- Threaded drain spout under a drone's spray tank; a cap with the suction hose screws onto it.
- The tank is HDPE. It offers a flat round face, 47 mm across, with a 35 mm hole through a 3.2 mm wall.
- The cap's thread is 40 mm nominal with 3.5 mm pitch and 1 mm depth. Its mouth must stop on a shoulder 2.5 mm from the tank's face.
- A soft pad in the cap has its free face 9.3 mm from the mouth; it seals on the spout's end and wants about 0.7 mm of squeeze.
- Pressure is only the liquid's head, about 0.02 bar. Pesticides and fertiliser.
- The joint to the tank must never leak or be undone.
- 2,000 a year.

A joint that is never undone is best welded, and that settles the material: HDPE, like the tank. The neck is injection moulded, so thread and sealing rim are accurate, and then spin-welded on.

Its flange is 46 mm across, just inside the edge of the tank's face. It is moulded 3 mm thick and welded down to 2.5 mm, so its other side is the cap's stop. A 34.8 mm pilot stands 2.5 mm beyond the flange; it enters the 35 mm hole and centres the part while it spins.

The weld melts away about 0.5 mm of height, and the flange has that much stock on its weld face. With a 2.5 mm flange and a 3 mm pilot, the stop would end 2 mm from the tank's face instead of 2.5 mm, and the pilot would stand 0.3 mm above the tank's floor and hold back liquid. The welder is set to stop once the part has sunk 0.5 mm; the pilot is then 3 mm deep in the 3.2 mm wall, 0.2 mm short of the floor.

The spout stands 10 mm beyond the stop. The pad waits at 9.3 mm, so the rim sinks 0.7 mm into it. With a 31 mm bore the rim is about 3.4 mm wide, and 3.5 mm of wall stays under the thread. The thread is moulded between two slides.

The model, in build123d:

```python
"""Outlet neck. A threaded spout with a welding flange, on which the cap's mouth stops at z = 0; z runs down, away from the tank"""

import math
from build123d import *

CUT = Mode.SUBTRACT
PITCH = 6
OUTLET_Z = 174.5
OUTLET_D = 40
OUTLET_L = 10
SUMP_Z, SUMP_R, OUTLET_HOLE, OUTLET_BORE = 187, 23, 35, 31
WELD_STOCK = 0.5  # height that melts away in the spin weld
OUTLET_THREAD = dict(d=OUTLET_D, pitch=3.5, length=OUTLET_L)
THREAD_DEPTH, THREAD_PLAY = 1, 0.18  # moulded threads with 30 degree flanks, as deep as a cap strips off its core


def rect(x0, y0, x1, y1):
    return [(x0, y0), (x1, y0), (x1, y1), (x0, y1)]


def outline(points, plane=Plane.XY, radius=0):
    with BuildSketch(plane) as sketch:
        Polygon(*points, align=None)
        if radius:
            fillet(sketch.vertices(), radius)
    return sketch.sketch


def turned(profile, plane=Plane.XY, mode=Mode.ADD):
    """Revolves a profile of (radius, height) about the plane's normal."""
    section = outline(profile, Plane(plane.origin, x_dir=plane.x_dir, z_dir=-plane.y_dir))
    revolve(section, Axis(plane.origin, plane.z_dir), mode=mode)


def thread_turn(r0, w0, r1, pitch=PITCH, angle=60, ease=0):
    """One right-hand turn of a groove, w0 wide on its floor at radius r0, open at r1; ease is the floor's draft."""
    w1 = w0 + 2 * abs(r1 - r0) * math.tan(math.radians(angle / 2))
    with BuildPart() as turn:
        with BuildLine():
            Helix(pitch, pitch, r0)
        sweep(outline([(r0, -w0 / 2), (r1, -w1 / 2), (r1, w1 / 2), (r0 - ease, w0 / 2)], Plane.XZ), is_frenet=True)
    return turn.part


def thread_grooves(female, d, pitch, length):
    """The turns of a moulded thread's groove, from the cap's mouth at z = 0."""
    floor, mouth = (d / 2 + THREAD_PLAY, d / 2 - THREAD_DEPTH - 0.1) if female else (d / 2 - THREAD_DEPTH, d / 2 + 0.2)
    groove = thread_turn(floor, pitch / 2 - 0.5 * THREAD_DEPTH, mouth, pitch, ease=0.015 * pitch * female)
    return [Pos(0, 0, (n + female / 2) * pitch) * groove for n in range(-1, math.ceil(length / pitch) + 1)]


r, root, bore, pilot, face = OUTLET_D / 2, OUTLET_D / 2 - THREAD_DEPTH - 0.05, OUTLET_BORE / 2, OUTLET_HOLE / 2 - 0.1, OUTLET_Z + OUTLET_L - SUMP_Z
foot = face - WELD_STOCK  # the flange as moulded; welded, it ends at the tank's face
grooves = thread_grooves(False, **OUTLET_THREAD)
with BuildPart() as neck:
    turned([(bore + 0.3, face - 3), (pilot - 0.4, face - 3), (pilot, foot), (SUMP_R, foot), (SUMP_R, 0), (root, 0), (root, 0.3), (r, 0.9),
            (r, OUTLET_L - 0.9), (root, OUTLET_L - 0.3), (root, OUTLET_L), (bore, OUTLET_L)])
    for groove in grooves:
        add(groove, mode=CUT)
    turned(rect(root - 0.5, foot, SUMP_R, 0))

result = neck.part
```
